The cover holds 48 tubes down in their block while a bead mill shakes them with up to 900 m/s². Heights are from the block's top: the caps, 13 mm across on a 17 x 15 mm grid of 7 x 7 with the middle place free, end at 10 mm for short tubes; for long ones they end at 15 mm, and a 5 mm spacer ring is then put on the block. A sponge pad, 117 x 105 x 8 mm with an 18 mm hole, lies between cover and caps and should be squeezed to 5.6 mm, whether 2 tubes are loaded or 48. An 11.8 mm post rises through the middle, and a hand nut on it presses down with an estimated 2,300 N at most. Each tube weighs 3.5 g. The cover is taken off for every run and wiped with 70% ethanol; yearly need 300.

If the nut pressed on the pad alone, a few tubes would be crushed and a full block held loosely. So the cover has a central hub that lands on the block or the spacer ring and takes the nut's force. It reaches 15.6 mm below the pad's face: 15.6 - 10 = 5.6 mm for the pad, however many tubes there are.

The hub is 16 mm across, which leaves 0.5 mm to the nearest caps. Round its 12 mm bore it has 88 mm² of section, so 2,300 N gives 26 MPa.

The cover is milled in one piece from aluminium 6061-T6 and anodised. The plate is 4 mm thick, with a rim 2 mm wide and 4 mm deep that keeps the pad in place and stiffens the edge. A solid 8 mm plate would weigh about 133 g more, another 120 N to shake.

The part in OpenSCAD (millimetres):

```openscad
// Cover. z = 0 is the face that carries the pad; the hub lands on the spacer ring or the block and limits the squeeze.

$fn = 96;

POST_HOLE = 12;
COVER = [122, 110, 9];    // width, height, corner radius
COVER_T = 4;
RECESS = [118, 106, 7];   // width, height, corner radius
RIM_H = 4;
HUB_D = 16;
HUB_H = 15.6;
CHAMFER = 0.5;
eps = 0.01;

module rectangle_rounded(size) {
    offset(r = size[2])
        square([size[0] - 2 * size[2], size[1] - 2 * size[2]], center = true);
}

// Block with round corners and a chamfer around its top face.
module chamfered_block(size, h, c) {
    r = size[2];
    hull()
        for (x = [-1, 1], y = [-1, 1])
            translate([x * (size[0] / 2 - r), y * (size[1] / 2 - r), 0]) {
                cylinder(r = r, h = h - c);
                cylinder(r = r - c, h = h);
            }
}

difference() {
    union() {
        difference() {
            translate([0, 0, -RIM_H])
                chamfered_block(COVER, RIM_H + COVER_T, CHAMFER);
            translate([0, 0, -RIM_H - eps])
                linear_extrude(RIM_H + eps)
                    rectangle_rounded(RECESS);
        }
        translate([0, 0, -HUB_H])
            cylinder(d = HUB_D, h = HUB_H + eps);
    }
    translate([0, 0, -HUB_H - 1])
        cylinder(d = POST_HOLE, h = HUB_H + COVER_T + 2);
}
```
